A tall cap encloses a lead screw's travel and keeps the screw from turning. Datum: the housing's top edge, on the axis; front is −Y.

- Housing: 42.3 mm square outside, 37.5 mm square pocket with 4.25 mm corners. Two M3 screws come through its rear wall at X ±9, 5 mm down.
- Slider on the screw: 24 mm (X) × 12 mm, 12 mm tall. Its lower face travels from −8.3 to 134.7; a stud reaches 12.5 mm above that face. Torque 0.25 N m.
- The slider's +X end has a groove, 3.2 mm wide and 2.4 mm deep; it must enter only that way round.
- Sensor strip: 11 × 1 mm, upright at X −15.3 to −14.3, tip at 148. Guide it and keep it from lifting out.
- Connector flange, 11 mm wide, inside the front wall at −11.8; leads pass front and rear below −10.
- Knock: 100 N sideways on top.
- 300 a year, indoors.

Rails, slots and funnels 150 mm deep can't be milled sensibly, and 300 a year won't pay for a mould. Printed PA12 gives them at no extra cost and takes knocks.

The cover is 150 mm tall with 1.5 mm walls. A 37 mm square spigot reaches 20 mm into the housing. The knock makes 15 N m there, about 6 MPa in the wall.

Four corner rails leave the slider 0.3 mm of play on each side, and open into a tapered lead-in at the foot. A short 1.6 mm rib fits the slider's groove; turned round, the slider won't enter.

The strip runs in a slot with 0.25 mm of play, found through a funnel, so the cover can be lowered over it blind. The roof ends 0.5 mm above its tip and keeps it plugged in.

The spigot is cut away front and rear for the leads and the connector's flange. Two bosses behind take threaded inserts, since M3 threads in nylon wouldn't last. A shallow recess runs down the front and rear faces.

The model, in CadQuery:

```python
"""Cover."""

import cadquery as cq

COLUMN, COLUMN_CORNER = 42.3, 4
LEAD_IN = 0.4  # sizes the spigot's chamfer, the slider's lead-in and the rib's gap to the bottom of the groove
SLIDER_L = 24
SLIDER_W = 12
GROOVE_DEPTH = 2.4
GROOVE_RIB = 1.6
ROOM = 37.5
ROOM_R = 4.25
COVER_SCREW_PITCH = 18
COVER_SCREW_DOWN = 5
COVER_SCREW_X = (-COVER_SCREW_PITCH / 2, COVER_SCREW_PITCH / 2)
COVER_H = 150
COVER_WALL = 1.5
RECESS_W, RECESS_FOOT, RECESS_TOP, RECESS_DEPTH = 28, 18, 144, 3
SPIGOT, SPIGOT_H, SPIGOT_ROOT = ROOM - 0.5, 20, 4  # deep enough to bear a knock on the cover's top
WINDOW_W, WINDOW_Z, PORT_NOTCH_W, PORT_NOTCH_Z = 24, -10, 14, -5
INSERT_D, INSERT_L, INSERT_BOSS = 4, 6, 8
GUIDE_PLAY, GUIDE_Z, RAIL_T, RAIL_X, RAIL_Y, STRIP_RIB = 0.3, -6.5, 1.3, 9, 4.2, 2
STRIP_W = 11
STRIP_T = 1
STRIP_X = -15.3
STRIP_PLAY, STRIP_FUNNEL = 0.25, 0.6  # the cover slides over the strip
HOUSING_WALL = (COLUMN - ROOM) / 2


def octagon(size, corner, z=0):
    a, b = size / 2, size / 2 - corner
    points = [(a, -b), (a, b), (b, a), (-b, a), (-a, b), (-a, -b), (-b, -a), (b, -a)]
    return cq.Workplane("XY", origin=(0, 0, z)).polyline(points).close()


half, top = COLUMN / 2, COVER_H - COVER_WALL
guide_x, guide_y = SLIDER_L / 2 + GUIDE_PLAY, SLIDER_W / 2 + GUIDE_PLAY
slot_x, slot_t, slot_w = STRIP_X + STRIP_T / 2, STRIP_T + 2 * STRIP_PLAY, STRIP_W + 2 * STRIP_PLAY

spigot = (
    cq.Workplane("XY")
    .rect(SPIGOT, SPIGOT)
    .extrude(-SPIGOT_H)
    .edges("|Z")
    .fillet(ROOM_R)
    .faces("<Z")
    .edges()
    .chamfer(2 * LEAD_IN)
)
cavity = octagon(COLUMN, COLUMN_CORNER, SPIGOT_ROOT).offset2D(-COVER_WALL, "intersection").extrude(top - SPIGOT_ROOT)
bore = (
    cq.Workplane("XY", origin=(0, 0, SPIGOT_ROOT))
    .rect(SPIGOT - 2 * COVER_WALL, SPIGOT - 2 * COVER_WALL)
    .extrude(-SPIGOT_ROOT - SPIGOT_H)
    .edges("|Z")
    .fillet(ROOM_R - COVER_WALL)
)
cover = octagon(COLUMN, COLUMN_CORNER).extrude(COVER_H).union(spigot).cut(cavity).cut(bore)

# The sloping recess with the wall behind it
recess_wall = (
    cq.Workplane("YZ")
    .polyline([(half, RECESS_FOOT), (half, top), (half - RECESS_DEPTH - COVER_WALL, top),
               (half - RECESS_DEPTH - COVER_WALL, RECESS_TOP), (half - COVER_WALL, RECESS_FOOT)])
    .close()
    .extrude(RECESS_W / 2 + COVER_WALL, both=True)
    .mirror("XZ", union=True)
)
recess = (
    cq.Workplane("YZ")
    .polyline([(half, RECESS_FOOT), (half, RECESS_TOP), (half - RECESS_DEPTH, RECESS_TOP)])
    .close()
    .extrude(RECESS_W / 2, both=True)
    .mirror("XZ", union=True)
)
cover = cover.union(recess_wall).cut(recess)

# Four rails for the slider's corners
for z0, z1, wall in ((GUIDE_Z, SPIGOT_ROOT, SPIGOT / 2 - COVER_WALL), (SPIGOT_ROOT, top, half - COVER_WALL)):
    plane = cq.Workplane("XY", origin=(0, 0, z0))
    rails = (
        plane.polyline([(RAIL_X, guide_y), (guide_x, guide_y), (guide_x, RAIL_Y), (guide_x + RAIL_T, RAIL_Y), (guide_x + RAIL_T, guide_y),
                        (wall, guide_y), (wall, guide_y + RAIL_T), (RAIL_X, guide_y + RAIL_T)])
        .close()
        .extrude(z1 - z0)
        .mirror("XZ", union=True)
        .mirror("YZ", union=True)
    )
    strip_back = (  # backs the sensor strip
        cq.Workplane("XY", origin=(0, 0, z0))
        .center((STRIP_X - wall) / 2, 0)
        .rect(wall + STRIP_X, STRIP_RIB)
        .extrude(z1 - z0)
    )
    strip_sides = (  # and these hold its edges
        cq.Workplane("XY", origin=(0, 0, z0))
        .pushPoints([((STRIP_X - guide_x) / 2, side * (guide_y + RAIL_Y) / 2) for side in (-1, 1)])
        .rect(-STRIP_X - guide_x, guide_y - RAIL_Y)
        .extrude(z1 - z0)
    )
    cover = cover.union(rails.union(strip_back).union(strip_sides))

lead_in = (  # the slider's lead-in
    cq.Workplane("XY", origin=(0, 0, GUIDE_Z))
    .rect(2 * (guide_x + LEAD_IN), 2 * (guide_y + 2 * LEAD_IN))
    .extrude(2, taper=25)
)
rib_l = SPIGOT / 2 - COVER_WALL - SLIDER_L / 2 + GROOVE_DEPTH - 2 * LEAD_IN
rib = (  # the rib for the slider's groove
    cq.Workplane("XY", origin=(SPIGOT / 2 - COVER_WALL - rib_l / 2, 0, GUIDE_Z))
    .rect(rib_l, GROOVE_RIB)
    .extrude(SPIGOT_ROOT - GUIDE_Z)
)
cover = cover.cut(lead_in).union(rib)

# the sensor strip's slot, and its funnel
slot = cq.Workplane("XY", origin=(slot_x, 0, GUIDE_Z)).rect(slot_t, slot_w).extrude(top - GUIDE_Z)
funnel = (
    cq.Workplane("XY", origin=(slot_x - STRIP_FUNNEL / 2, 0, GUIDE_Z))
    .rect(slot_t + 3 * STRIP_FUNNEL, slot_w + 2 * STRIP_FUNNEL)
    .extrude(4, taper=20)
)
cover = cover.cut(slot).cut(funnel)

# room for the leads, front and rear
window = cq.Workplane("XY", origin=(0, 0, WINDOW_Z)).rect(WINDOW_W, COLUMN).extrude(-SPIGOT_H)
# clears the M8 plug's flange
port_notch = (
    cq.Workplane("XY", origin=(0, -half, PORT_NOTCH_Z))
    .rect(PORT_NOTCH_W, 2 * (HOUSING_WALL + 2 * COVER_WALL))
    .extrude(-SPIGOT_H)
)
cover = cover.cut(window).cut(port_notch)

# Two bosses lie on the housing's rear wall and take the inserts
screws = [(x, 0) for x in COVER_SCREW_X]
rear = (0, ROOM / 2, -COVER_SCREW_DOWN)
bosses = cq.Workplane("XZ", origin=rear).pushPoints(screws).circle(INSERT_BOSS / 2).extrude(INSERT_L + 1)
inserts = cq.Workplane("XZ", origin=rear).pushPoints(screws).circle(INSERT_D / 2).extrude(INSERT_L + 1)
cover = cover.union(bosses).cut(inserts)

result = cover
```
